This is the skin that touches a visitor's shins when our 45 kg robot creeps forward. It moves 12 mm back when pressed.

Datum: the floor under the drive axle's middle, front −y. The skin is carried by a bow-shaped bar inside it, z 59 to 71. The bar's outer face is at y −229.2 and x ±199.7, with R84 corners. Behind is the fixed base cover: outside at x ±196 and y −214 at z 198, growing outward 1° toward the floor, front corners R80. Ahead of y −138 the cover is cut away below z 104, with an R12 upper corner. On each side of the cover a screw head, 9.5 mm wide, stands 2.75 mm proud at y −116, z 47. A fixed steel lip stands at y −205, above z 85.

No gap over 5 mm may show between skin and cover, pressed or not. The skin must clear 20 mm thresholds and stay behind y −250. It sees up to 300 N, and chair legs. Its colour must match the cover's. 200 a year.

It is a wide, thin, curved skin, so I vacuum form it in ABS with a 3 mm wall; one hollow tool suits 200 a year. The sheet must start at about 6 mm: two skins formed back to back make a tray some 405 × 210 mm and 72 mm deep, with twice the area of its mouth, so the wall averages half the sheet. It is thinnest at the upper edge. It is open below and behind, and its walls take the cover's 1° draft, which also keeps the gap to the cover even.

The inside fits the bar, which passes the 300 N on. The front stands 16 mm ahead of the cover, so 4 mm still stand proud when it is fully pressed. The hem is at z 29, 9 mm over a threshold.

The ends run outside the cover with 1.5 mm between, and lap 2 mm past its cut edge up to about z 80. Above z 90 their R21 corner draws back from the cover's R12, and the seam there opens to 4 mm, seen from the side. Pressed, they slide back along the cover to y −124, 3 mm short of the screw heads.

The top is at z 101, 3 mm under the cover's edge. From it a lip reaches back to y −218.7, which leaves a seam of 3 to 4 mm to the cover's face. Pressed, it slides in under the cover to −206.7, 1.7 mm short of the steel lip. Lip and ends are routed after forming. The upper edge is rounded R5 for shins.

The part in CadQuery (millimetres):

```python
"""Bumper."""

import math
import cadquery as cq

WALL = 3  # finished, after forming
COVER_HALF, COVER_END, COVER_TOP, HEM_Z, COVER_DRAFT = 196, 214, 198, 29, 1
FRONT_R, REAR_R = 80, 85
BUMPER_AHEAD, BUMPER_TOP, BUMPER_END, BUMPER_EDGE, BUMPER_CORNER, BUMPER_GAP = 16, 101, -136, 5, 20, 3
BUMPER_LAP = 4.5
BODY_HALF = 200


def tan(angle):
    return math.tan(math.radians(angle))


def flare(z):
    """How far the base cover stands out at that height, from its draft."""
    return (COVER_TOP - z) * tan(COVER_DRAFT)


def base_plan(grow):
    return (
        cq.Sketch()
        .rect(2 * (COVER_HALF + grow), 2 * (COVER_END + grow))
        .vertices("<Y")
        .fillet(FRONT_R + grow)
        .reset()
        .vertices(">Y")
        .fillet(REAR_R + grow)
        .reset()
    )


def tub(t, low, high):
    return (
        cq.Workplane("XY", origin=(0, 0, low))
        .placeSketch(base_plan(flare(low) - t))
        .extrude(high - low, taper=COVER_DRAFT)
    )


def bumper_skin(t, low=HEM_Z - 5):
    return (
        tub(t - BUMPER_LAP, low, BUMPER_TOP - t)
        .translate((0, BUMPER_LAP - BUMPER_AHEAD, 0))
        .faces(">Z")
        .edges()
        .fillet(BUMPER_EDGE - t)
    )


def bumper_outline(top=BUMPER_TOP + 1, end=BUMPER_END, r=BUMPER_CORNER + 1):
    """The bumper as seen from the side: y, z."""
    return (
        cq.Workplane("YZ")
        .center(end - 120 / 2, top - 90 / 2)
        .rect(120, 90)
        .extrude(BODY_HALF + 10, both=True)
        .edges("|X and >Y and >Z")
        .fillet(r)
    )


def bumper_lip():
    """The inner edge of the bumper's top lip. It slides in under the cover, stops short of the fixed steel lip, and runs out into the bumper's ends."""
    grow = flare(BUMPER_TOP)
    return (
        cq.Workplane("XY", origin=(0, 0, HEM_Z))
        .rect(2 * (COVER_HALF + grow + BUMPER_LAP - WALL), 2 * (COVER_END + grow + BUMPER_GAP))
        .extrude(BUMPER_TOP)
        .edges("|Z")
        .fillet(FRONT_R)
    )


result = (
    bumper_skin(0, HEM_Z)
    .cut(bumper_skin(WALL))
    .cut(bumper_lip())
    .intersect(bumper_outline())
)
```
